Front half of a toy robot's head, 100,000 a year. x across, y up from the head's centre, z forward from the seam.
- Rear half: 86 by 83 mm, corners R18; four 2.6 mm screws at (±31, ±30) meet this half at z = 12.
- Neck: upright 31 mm journal through the floor, its 29 by 1.5 mm O-ring squeezed to 1.2. A lug 8 mm wide reaches z = 21 and must stop at 30° each way.
- Window: 79.2 by 76.3 mm, curved to R140, crest at z = 40.8. Hooks 8 mm wide at x = ±38.8 catch at z = 27.3.
- Light baffle: ends at z = 29; screwed from behind at (±31, -10). Lamps behind: (±19, 9.5), (0, -15.5).
- Coin chute: 2 mm screws at (±21.5, 31), z = 3.6. Coins of 30 by 3 mm enter at the seam.
- Ears: flat-backed, with 22 mm square collars at y = 5; lugs sloping 3° wedge them on.

Most things hang on one wall across the shell, from z = 27.4 to 29. The window's hooks catch behind it, the baffle stands on its front, and an opening of 54 by 47 mm lets the lamps through. All screw bosses grow from its back, so their sink marks lie behind the face and not on the head's outside.

The shell is moulded in ABS, mostly 1.6 mm thick, with sides drafted by 1.5°. The front rim follows the window's R140 and stands 0.2 mm proud of it.

Half of each opening is cut into the seam: a neck bore of 31.4 mm, which squeezes the ring to 1.2 mm, a coin slot of 32 by 3.5 mm, and the ears' square holes. The head closes round these neighbours without further fasteners.

At 30° the lug's corner lies 4 cos 30° + 21 sin 30° = 14 mm off centre, so two ribs stand there as stops.

The drafted sides would tilt the ears. Flat pads give them a square seat, and ramps at 3° inside meet their lugs.

The model, in CadQuery:

```python
"""Head front shell."""

from math import cos, radians, sin, tan
import cadquery as cq

BOTH = (1, -1)
WALL = 1.6
PIN_DRAFT, SHUT_OFF_DRAFT = 0.6, 3
NECK_RING = (29, 1.5)
SQUEEZED = 0.8  # of the cord
SHELL_SCREW = dict(pilot=2.1, clear=2.9, boss=5.5)
SMALL_SCREW = dict(pilot=1.6, clear=2.3, boss=4.2)
NECK_LUG_W = 8
NECK_LUG_R = 21
NECK_SWING = 30
HEAD_W = 86
HEAD_H = 83
HEAD_CORNER = 18
HEAD_DRAFT = 1.5
HEAD_FRONT = 41
BACK_DRAFT = 3
FACE_R = 140
FACE_INSET = 2.8
BULKHEAD = 29
HEAD_SCREWS, HEAD_JOINT = [(x, y) for x in (-31, 31) for y in (-30, 30)], 12
TAB_X = 38.8
TAB_W = 8
FACE_SCREWS = [(-31, -10), (31, -10)]
LAMP_WINDOW = (54, 47)
COIN_SLOT = (32, 3.5)
CHUTE_SCREWS = [(-21.5, 31), (21.5, 31)]
CHUTE_Z = 2
EAR_Y = 5
EAR_COLLAR = 22
EAR_SEAT = (20, 30)


def sign(value):
    return 1 if value > 0 else -1


def drafted(shape, z0, z1, angle, at=(0, 0)):
    """The shape at z0, narrowing toward z1."""
    plane = cq.Plane(origin=(*at, z0), xDir=(1, 0, 0), normal=(0, 0, sign(z1 - z0)))
    return cq.Workplane(plane).placeSketch(shape).extrude(abs(z1 - z0), taper=angle)


def posts(points, root, tip, d):
    """Drafted pins, d across at their tips."""
    high = abs(tip - root)
    pin = cq.Solid.makeCone(
        d / 2 + high * tan(radians(PIN_DRAFT)), d / 2, high, cq.Vector(0, 0, 0), cq.Vector(0, 0, sign(tip - root))
    )
    return cq.Workplane("XY", origin=(0, 0, root)).pushPoints(points).eachpoint(lambda loc: pin.moved(loc), True)


def rib(x0, y0, x1, y1, root, tip, angle=PIN_DRAFT):
    """A drafted rib with these corners at its tip."""
    grown = abs(tip - root) * tan(radians(angle))
    shape = cq.Sketch().rect(abs(x1 - x0) + 2 * grown, abs(y1 - y0) + 2 * grown)
    return drafted(shape, root, tip, angle, at=((x0 + x1) / 2, (y0 + y1) / 2))


def bosses(points, root, tip, screw):
    return posts(points, root, tip, screw["boss"])


def pilots(points, mouth, bottom, screw):
    return posts(points, mouth, bottom, screw["pilot"] - 2 * abs(bottom - mouth) * tan(radians(PIN_DRAFT)))


HEAD_FLOOR = -HEAD_H / 2
BULKHEAD_BACK = BULKHEAD - WALL
NECK_TOP = HEAD_FLOOR + WALL + 3.4


def head_outline(wall=0):
    return cq.Sketch().rect(HEAD_W - 2 * wall, HEAD_H - 2 * wall).vertices().fillet(HEAD_CORNER - wall).reset()


root = BULKHEAD - 1
stop = NECK_LUG_W / 2 * cos(radians(NECK_SWING)) + NECK_LUG_R * sin(radians(NECK_SWING))

# The curved face is a cylinder across x
crown = cq.Workplane("YZ", origin=(-100, 0, HEAD_FRONT - FACE_R)).circle(FACE_R).extrude(200)
shell = (
    drafted(head_outline(), 0, HEAD_FRONT + 1, HEAD_DRAFT)
    .intersect(crown)
    .cut(drafted(head_outline(WALL), 0, BULKHEAD_BACK, HEAD_DRAFT))
    .cut(drafted(head_outline(FACE_INSET), HEAD_FRONT + 1, BULKHEAD, PIN_DRAFT))
)

# Openings in the bulkhead
bulkhead = cq.Workplane("XY", origin=(0, 0, BULKHEAD_BACK))
tab_x0, tab_x1 = TAB_X - 2.4, TAB_X + 0.05
shell = (
    shell.cut(bulkhead.rect(*LAMP_WINDOW).extrude(WALL).edges("|Z").fillet(3))
    .cut(
        bulkhead.pushPoints([(way * (tab_x0 + tab_x1) / 2, 0) for way in BOTH])
        .rect(tab_x1 - tab_x0, TAB_W + 0.8)
        .extrude(WALL)
    )
    .cut(bulkhead.pushPoints(FACE_SCREWS).circle(SHELL_SCREW["clear"] / 2).extrude(WALL))
)

# Screw bosses
shell = (
    shell.union(bosses(HEAD_SCREWS, root, HEAD_JOINT, SHELL_SCREW))
    .union(bosses(CHUTE_SCREWS, root, CHUTE_Z + WALL, SMALL_SCREW))
    .cut(pilots(HEAD_SCREWS, HEAD_JOINT, BULKHEAD_BACK, SHELL_SCREW))
    .cut(pilots(CHUTE_SCREWS, CHUTE_Z + WALL, CHUTE_Z + 14, SMALL_SCREW))
)

for way in BOTH:  # the neck's stops
    shell = shell.union(rib(way * (stop + 0.05), HEAD_FLOOR + 1.3, way * (stop + 2), NECK_TOP + 0.5, root, 14))

# Ramps for the ears' lugs, as steep as the back shell's wall, and flat pads under the ears
bound = drafted(head_outline(WALL / 2), 0, root, HEAD_DRAFT)
seat_long, seat_wide = EAR_SEAT
seat_deep = WALL - 0.1
for way in BOTH:
    ramp = rib(way * (HEAD_W / 2 - WALL), EAR_Y - 5.5, way * (HEAD_W / 2 - 1), EAR_Y + 5.5, root, 0, BACK_DRAFT)
    seat = drafted(
        cq.Sketch().rect(seat_deep, seat_wide), 0, seat_long, PIN_DRAFT, at=(way * (HEAD_W - seat_deep) / 2, EAR_Y)
    )
    shell = shell.union(ramp.intersect(bound)).union(seat)

# What lies in the seam: the neck, the coin slot and the ears' square collars
ring_bore = NECK_RING[0] + 2 * SQUEEZED * NECK_RING[1]
neck = cq.Workplane("XZ", origin=(0, HEAD_FLOOR - 2, 0)).circle(ring_bore / 2).extrude(-(WALL + 3.5))
coin_slot = cq.Workplane("XY", origin=(0, HEAD_H / 2, 0)).rect(COIN_SLOT[0], 6).extrude(COIN_SLOT[1] / 2)
shell = shell.cut(neck).cut(coin_slot)
collar = EAR_COLLAR / 2 + 0.1
for way in BOTH:
    shell = shell.cut(
        rib(
            way * (HEAD_W / 2 - 3), EAR_Y - collar, way * (HEAD_W / 2 + 3), EAR_Y + collar, 0, collar, SHUT_OFF_DRAFT
        )
    )

result = shell
```
